- Insulation that closes the front of the hot air gap round a steel chamber, so that the cabinet's front frame stays cool. The chamber reaches 180 °C; the frame may not pass 65 °C.
- Datum: top of the cabinet's deck, and the centreline.
- Chamber, outside: 491.6 wide, 666.6 high, corner radius 20.8 mm, underside 58.2 mm above the deck. It is slid in from behind after the insulation is laid. From 16 mm behind the mouth its side walls step in by 6.5 mm, over the middle 590 mm of their height.
- Mounting angles, 360 mm long, stand out 27 mm from the middle of the chamber's top and underside.
- Room: screw tips reach in to 300 mm either side of the centreline; the frame's top flange is 796.5 mm above the deck.
- Depth to fill: 24 mm, between the mouth gasket's foot and the ends of the main insulation.
- No load but its own weight.
- 4,000 a year, laid two deep.

Hot air round the chamber must not reach the front frame, so this piece is a closed collar that hugs the chamber's mouth. Melamine foam stands the heat, weighs little and gives way where it touches. Each collar is die cut from 12 mm sheet. Two fill the 24 mm depth, and one die serves both.

The opening has the chamber's outside size and 20.8 mm corner radius, with no clearance, since any gap would let hot air through. At the sides the front collar alone makes this seal, 5 to 17 mm behind the mouth; the rear one stands up to 6.5 mm off the walls where they step in. At top and bottom it widens over 360 mm, by 27 mm, to take the mounting angles. Some 31 mm of foam remains below the lower angle and 44 mm above the upper one, so the ring stays whole.

Outside, the collar is 598 × 796 mm. That clears the screw tips by 1 mm a side and the frame's top flange by 0.5 mm while the foam stands on the deck. At the sides 53 mm of foam lies between the chamber and the collar's edge.

The part in CadQuery (millimetres):

```python
"""Front foam. A collar that hugs the chamber's mouth, and keeps the hot jacket air off the frame.

Y is the height above the floor under the cabinet; the deck's top is at Y = 106.
"""

import cadquery as cq

WIDTH = 620
HEIGHT = 905
SHEET = 1
THIN = 0.8
SIDE = WIDTH / 2
INNER = SIDE - SHEET
DECK_Z = 105
ROOM_W = 490
ROOM_H = 665
ROOM_R = 20
FLOOR = 165
ROOM_Z = FLOOR + ROOM_H / 2
MOUNT_L = 360
MOUNT_LEG = 27
PLY = 12
FOAM_LOW = DECK_Z + SHEET
FOAM_HIGH = HEIGHT - SHEET
FOAM_Z = (FOAM_LOW + FOAM_HIGH) / 2
FOAM_H = FOAM_HIGH - FOAM_LOW

room = (
    cq.Workplane("XY", origin=(0, ROOM_Z, 0))
    .rect(ROOM_W + 2 * THIN, ROOM_H + 2 * THIN)
    .extrude(PLY)
    .edges("|Z")
    .fillet(ROOM_R + THIN)
)
mount = (
    cq.Workplane("XY", origin=(0, ROOM_Z, 0))
    .rect(MOUNT_L, ROOM_H + 2 * (THIN + MOUNT_LEG))
    .extrude(PLY)
)

foam = (
    cq.Workplane("XY", origin=(0, FOAM_Z - 1, 0))
    .rect(2 * INNER - 20, FOAM_H - 2)
    .extrude(PLY)
    .cut(room)
    .cut(mount)
)

result = foam
```
